A sweeping robot's roller turns in a sheet-metal tunnel, and this part closes one end of it and carries it. Measure from the tunnel's pivot, 200 mm above the floor, where it swings on a 12 mm bush. The roller's axis starts 200 mm behind and 92 mm below; as the bristles wear, its 40 mm bearing housing sinks 7.5° about the pivot, and when raised it must lift the tunnel. A support wheel's M8 axle sits 274 mm behind and 162.5 mm below. The tunnel's 1.5 mm sheets run 116 mm from the new roller's axis in front, above and behind, then rise to a mouth at the rear: the roof at 48°, the back from 90 mm above the floor. The mouth's flat, 144 mm long, is centred 366 mm from the pivot on a line that climbs 25.5°, and stands square to it. A rubber side skirt needs four M4 threads, 66 mm apart, centred below the new roller's axis and 37.5 mm above the floor. Roller arms move 5 mm outside the tunnel's inner width. The tunnel weighs about 8.6 kg with its hatch, skirts and wheels. 600 a year.

With 5 mm to the moving arms, the side is 3 mm S235, which leaves 2 mm of clearance. Half the tunnel's weight, about 42 N, is little for it; the plate's real task is to place everything else.

The bearing housing passes through a curved slot, 42 mm wide and centred on the pivot. The roller can sink 25 mm while the tunnel stays at its height, and the slot's upper end is what lifts the tunnel with the roller. The pivot hole is 12.1 mm, to swing freely on the bush. It is plugged for coating, as are the M4 threads: 0.08 mm of paint on its wall would leave 11.94 mm, and the bush would not go in.

The outline stands 6 mm outside the inner faces of front and roof, which leaves a 4.5 mm land for the weld beyond the 1.5 mm sheet. Notches in front and roof take that sheet's tenons, and a tenon on the rear edge enters the back sheet, so the box places itself for welding. The lower edge stays 28 mm above the floor and leaves the rest to the skirt. Hands reach in here to change the roller, so the edges are broken on both sides before coating.

CAD program (build123d, mm):

```python
"""Tunnel side. The bearing housing sinks in a curved slot as the roller wears, and lifts the tunnel by the slot's upper end.
y runs rearward and z up from the floor; the pivot lies at y = -170, z = 200."""

import math
from build123d import *

SIDES = (-1, 1)
TENON_W = 20
TENON_PLAY = 0.2
TUNNEL_EYE_D = 12.1
ROLLER_AT = (30, 108)
WEAR_SWING = 7.5
WEAR_SLOT = 42
HEAD_PIVOT = (-170, 200)
HEAD_EAR_R = 17
GAUGE_D = 75
GAUGE_Y = 104
GAUGE_HOLE = 8.2
SIDE_T = 3
SIDE_Z = 28
SIDE_LAND = 6
TUNNEL_R = 116
TUNNEL_T = 1.5
TUNNEL_RISE = 48
INLET_Z = 72
KNEE_Z = 90
MOUTH_R, MOUTH_ANGLE, MOUTH_LAND = 366, 25.5, 72  # the mouth faces away from the pivot: its distance, its angle upward, and half the length of its flat
SERVICE_SHARE = 0.41
FLAP_SCREW_Z = 81
SKIRT_SCREW_Z = 43
SIDE_SCREW_Z = GAUGE_D / 2
CLAMP_W = 16
SIDE_SKIRT = (230, 4)
HOUSING_SPIGOT_D = 40
UP = (0, 0, 1)
AFT = (0, 1, 0)
STANDING = (Align.CENTER, Align.CENTER, Align.MIN)


def tan(degrees):
    return math.tan(math.radians(degrees))


def facing(point, way):
    """A place whose z points that way, with its x level."""
    level = Vector(UP).cross(Vector(way))
    return Plane(point, level if level.length > 1e-9 else (1, 0, 0), way).location


def across(x, spot, way):
    """A place at x and spot (y, z) that points along +x or -x."""
    return facing((x, *spot), (way, 0, 0))


def above(places, height):
    return [at * Pos(0, 0, height) for at in places]


def within(frames, places):
    return [frame * at for frame in frames for at in places]


def spot_of(at):
    """A place's y and z."""
    return at.position.Y, at.position.Z


def rod(diameter, low, high, places=(Pos(),), mode=Mode.ADD):
    """A round boss from low to high along z at each place, on the part being built."""
    with Locations(*above(places, low)):
        Cylinder(diameter / 2, high - low, align=STANDING, mode=mode)


def bore(diameter, low, high, places=(Pos(),)):
    rod(diameter, low, high, places, Mode.SUBTRACT)


def pad(size, low, high, places=(Pos(),), mode=Mode.ADD):
    """A block of size (width, height, corner radius) from low to high along z at each place."""
    with BuildSketch(*above(places, low)) as outline:
        RectangleRounded(*size) if size[2] else Rectangle(*size[:2])
    extrude(outline.sketch, high - low, mode=mode)


def pocket(size, low, high, places=(Pos(),)):
    pad(size, low, high, places, Mode.SUBTRACT)


def mortise(size, low, high, places):
    """Slots for tenons of this section."""
    pocket((size[0] + TENON_PLAY, size[1] + TENON_PLAY, 0), low, high, places)


def on_facet(lower, upper, share):
    """A place on a flat face between two of its edges (y, z), facing out."""
    lower, upper = Vector(0, *lower[:2]), Vector(0, *upper[:2])
    return Plane(lower + (upper - lower) * share, (1, 0, 0), Vector(1, 0, 0).cross(upper - lower)).location


def skirt_holes(skirt):
    length, count = skirt
    return [Pos((k / (count - 1) - 0.5) * (length - 2 * CLAMP_W), 0) for k in range(count)]


HEAD_MOUTH = Pos(0, *HEAD_PIVOT) * Rot(MOUTH_ANGLE, 0, 0) * facing((0, MOUTH_R, 0), AFT)
FRONT_FLAP, REAR_SKIRT = (facing((0, ROLLER_AT[0] + way * (TUNNEL_R + TUNNEL_T), z), (0, way, 0)) for way, z in zip(SIDES, (FLAP_SCREW_Z, SKIRT_SCREW_Z)))
CHUTE_LINE = [*(spot_of(HEAD_MOUTH * Pos(0, -way * MOUTH_LAND)) for way in SIDES), *((ROLLER_AT[0] + TUNNEL_R, z) for z in (KNEE_Z, SIDE_Z))]  # its inner face, from the top
SERVICE, CHUTE_TENON = (on_facet(*CHUTE_LINE[1:3], 1 - share) for share in (SERVICE_SHARE, 0.88))
TUNNEL_ROOF = Pos(0, *ROLLER_AT) * Rot(TUNNEL_RISE, 0, 0) * Pos(0, 0, TUNNEL_R)  # y runs up its inner face
TUNNEL_TENONS = [FRONT_FLAP * Pos(0, TENON_W / 2, -TUNNEL_T), TUNNEL_ROOF * Pos(0, 2 * TUNNEL_R)]
GAUGE_AT = (GAUGE_Y, GAUGE_D / 2)


def tunnel_line():
    """The tunnel's inner face: the inlet's edge, the corner that the rolled bend cuts off, and the top of the mouth."""
    front, corner = ROLLER_AT[0] - TUNNEL_R, ROLLER_AT[1] + TUNNEL_R * tan((90 - TUNNEL_RISE) / 2)
    run = -(HEAD_MOUTH.inverse() * TUNNEL_ROOF).position.Z / math.cos(math.radians(TUNNEL_RISE - MOUTH_ANGLE))
    return [(front, INLET_Z), (front, corner), spot_of(TUNNEL_ROOF * Pos(0, run))]


def head_ear():
    """The end of the plate that reaches forward to the pivot: from its top round to its lower root."""
    (y, z), front = HEAD_PIVOT, ROLLER_AT[0] - TUNNEL_R - SIDE_LAND
    return (y - HEAD_EAR_R, z + HEAD_EAR_R), (y - HEAD_EAR_R, z - HEAD_EAR_R), (front, z - HEAD_EAR_R)


(land_y, land_z), ((_, top), _, (front, _)), reach = spot_of(TUNNEL_ROOF * Pos(0, 0, SIDE_LAND)), head_ear(), Vector(ROLLER_AT) - Vector(HEAD_PIVOT)
peak = Vector(tunnel_line()[-1]) + Vector(0, SIDE_LAND / math.cos(math.radians(TUNNEL_RISE - MOUTH_ANGLE))).rotate(Axis.Z, MOUTH_ANGLE)
start = math.atan2(reach.Y, reach.X) - (WEAR_SLOT - HOUSING_SPIGOT_D) / 2 / reach.length
travel = CenterArc(HEAD_PIVOT, reach.length, math.degrees(start) - WEAR_SWING, WEAR_SWING)
with BuildPart() as plate:
    with BuildSketch(Plane.YZ) as outline:
        Polygon((front, SIDE_Z), *CHUTE_LINE[:0:-1], (peak.X, peak.Y), (land_y + (top - land_z) / tan(TUNNEL_RISE), top), *head_ear(), align=None)
        fillet(outline.vertices(), 3)
        SlotArc(travel, WEAR_SLOT, mode=Mode.SUBTRACT)
        for spot, diameter in ((HEAD_PIVOT, TUNNEL_EYE_D), (GAUGE_AT, GAUGE_HOLE)):
            with Locations(spot):
                Circle(diameter / 2, mode=Mode.SUBTRACT)
    extrude(amount=SIDE_T)
    pad((SIDE_T, TENON_W, 0), 0, TUNNEL_T, [Pos(SIDE_T / 2, 0) * CHUTE_TENON])
    mortise((2 * SIDE_T, TENON_W), 0, 2 * SIDE_LAND, TUNNEL_TENONS)
    bore(4, 0, SIDE_T, within([across(0, (ROLLER_AT[0], SIDE_SCREW_Z), 1)], skirt_holes(SIDE_SKIRT)))

result = plate.part
```
